At the rear of a battery cart the deck runs out over a control box. A beam just inside the rear plate must carry the deck's end there, and let the battery's charging gas out.

Datum: the middle of the deck's underside, at the rear plate.

- The side beams' inner faces are 1,040 mm apart.
- The rear plate has an opening for the control panel, whose upper edge is 86 mm below the deck. The beam must not hang into it.
- Gas leaves through ten 50 mm holes in the rear plate, 40 mm below the deck, at ±50, ±125, ±230, ±300 and ±395 mm. None may be narrowed.
- Load: 5 kN from the deck, spread along the beam.
- Hands reach in under it when the panel is serviced.
- 60 a year.

Only 86 mm of height is free, and the gas holes take 50 of it, so strength has to come from thickness. I make the beam a flat bar of S235, 80 mm deep and 20 mm thick, that fills the 1,040 mm between the side beams.

With a depth of 80 mm the row of holes lies exactly at mid-height, where bending stress is least. Through a hole the section still has 20 × (80³ − 50³)/12/40 = 16.1 cm³. The load makes 5 × 1.04/8 = 0.65 kN m in the middle, so the stress beside the nearest hole is 40 MPa.

A laser cuts outline and holes in one go, which keeps them in line with the rear plate's. The lower edge is broken by 0.5 mm for the hands that reach under it. The upper edge disappears in the weld to the deck.

CAD program (CadQuery, mm):

```python
"""Tail beam.

The origin is the middle of its inner face, 40 mm below the brief's datum and 20 mm further in from the rear plate; y points up and z toward that plate.
"""

import cadquery as cq

SIDES = (1, -1)
DECK_TOP = 790
PLATE = 10
UNDER = DECK_TOP - PLATE
EDGE_BREAK = 0.5  # ground off the frame's cut edges where a hand or a lead meets them
WEB_X = 520  # inner face of the inner web
TAIL_H = 80  # depth of the beam that carries the deck over the control box
VENT_D, VENT_Z, VENT_X = 50, 740, (50, 125, 230, 300, 395)  # to each side
THICK = 20


def vents(level=0):
    """The middles of the battery's vent holes, in a sketch whose origin lies at that height."""
    return sorted((s * x, VENT_Z - level) for x in VENT_X for s in SIDES)


beam = (
    cq.Workplane("XY")
    .rect(2 * WEB_X, TAIL_H)
    .pushPoints(vents(UNDER - TAIL_H / 2))
    .circle(VENT_D / 2)
    .extrude(THICK)
    .faces("<Y")
    .edges("|X")
    .chamfer(EDGE_BREAK)
)

result = beam
```
